Where a mower's drive shaft leaves the side wall, something must carry its outer bearing and keep mud out.

Distances run outward from the wall's outer face, along the shaft.
- The wall is 6 mm thick with an 80.5 mm hole. Behind it lies a 6 mm plate bored to 80.02 mm. The gearbox's spigot fills the inner 3 mm of that bore and must be in line with the bearing.
- The gearbox behind has four M8 threads on a 95 mm circle.
- Ball bearing 30 x 62 x 16, from 34 to 50 mm.
- Shaft seal 40 x 62 x 7, from 56 to 63 mm.
- Shaft collar of 36 mm diameter inside the bearing.
- The sprocket's hub begins at 66 mm.
- The bearing carries 3.6 kN across the shaft and must not wander along it.
- 1,200 a year.

Alignment comes first. A pilot of 79.97 mm reaches 8.5 mm inward, through the wall and into the same bore that centres the gearbox, and stops 0.5 mm short of its spigot.

Turned from solid, most of the metal would become chips, so it is sand-cast in iron with a core for the 50 mm throat. The bearing seat, a circlip groove and the seal's bore are then turned in one chucking, so they share an axis. The pilot and the flange's inner face lie at the other end and are turned in a second chucking, on an expanding arbor in the bearing seat, so that they run true to the bearing. The bearing sits between a shoulder and the circlip.

The body is 76 mm in diameter, which leaves 7 mm round the bearing and 5.5 mm under the groove. Strength does not set this: 3.6 kN x 42 mm bends the body to about 4 MPa. The 116 mm flange takes four M8 screws that go on into the gearbox. The outer end stops at 64 mm, 2 mm short of the sprocket.

CAD program (CadQuery, mm):

```python
"""Bearing housing."""

import cadquery as cq

WALL_T = 6
WALL_Y = 382
DOUBLER_T = 6
REDUCER_WIDTH = 106
REDUCER_PCD = 95
REDUCER_PILOT = 80
HOLLOW_SHAFT = 112
SPIGOT_LENGTH = (HOLLOW_SHAFT - REDUCER_WIDTH) / 2
DRIVE_BEARING = (30, 62, 16)
DRIVE_BEARING_Y = 416
HOUSING_FLANGE, HOUSING_D, HOUSING_BORE, HOUSING_END = (116, 10), 76, 50, 446
CIRCLIP_GROOVE = (65, 2.15)  # DIN 472
CLEAR = {3: 3.4, 4: 4.5, 5: 5.5, 6: 6.6, 8: 9, 10: 11, 12: 13}


def turned(*corners):
    """Revolves a half section (radius, z) about z; a third number chamfers that corner."""
    points = []
    for before, c, after in zip(corners[-1:] + corners, corners, corners[1:] + corners[:1]):
        at = cq.Vector(c[0], c[1])
        if len(c) == 3:
            points += [at + (cq.Vector(o[0], o[1]) - at).normalized() * c[2] for o in (before, after)]
        else:
            points.append(at)
    profile = [(p.x, p.y) for p in points]
    return cq.Workplane("XZ").polyline(profile).close().revolve(360, (0, 0), (0, 1))


CIRCLIP_Y = DRIVE_BEARING_Y + DRIVE_BEARING[2]

bore, shoulder, groove, end = DRIVE_BEARING[1] / 2, DRIVE_BEARING_Y - WALL_Y, CIRCLIP_Y - WALL_Y, HOUSING_END - WALL_Y
pilot, deep, throat, floor, wide = REDUCER_PILOT / 2 - 0.015, SPIGOT_LENGTH + 0.5 - WALL_T - DOUBLER_T, HOUSING_BORE / 2, CIRCLIP_GROOVE[0] / 2, CIRCLIP_GROOVE[1]

housing = turned(
    (throat, deep), (pilot, deep, 0.5), (pilot, 0),
    (HOUSING_FLANGE[0] / 2, 0, 0.5), (HOUSING_FLANGE[0] / 2, HOUSING_FLANGE[1], 0.5),
    (HOUSING_D / 2, HOUSING_FLANGE[1], 1.5), (HOUSING_D / 2, end, 1), (bore, end, 0.8),
    (bore, groove + wide), (floor, groove + wide), (floor, groove), (bore, groove),
    (bore, shoulder), (throat, shoulder),
)
holes = (
    cq.Workplane("XY")
    .polarArray(REDUCER_PCD / 2, 45, 360, 4)
    .circle(CLEAR[8] / 2)
    .extrude(HOUSING_FLANGE[1])
)

result = housing.cut(holes)
```
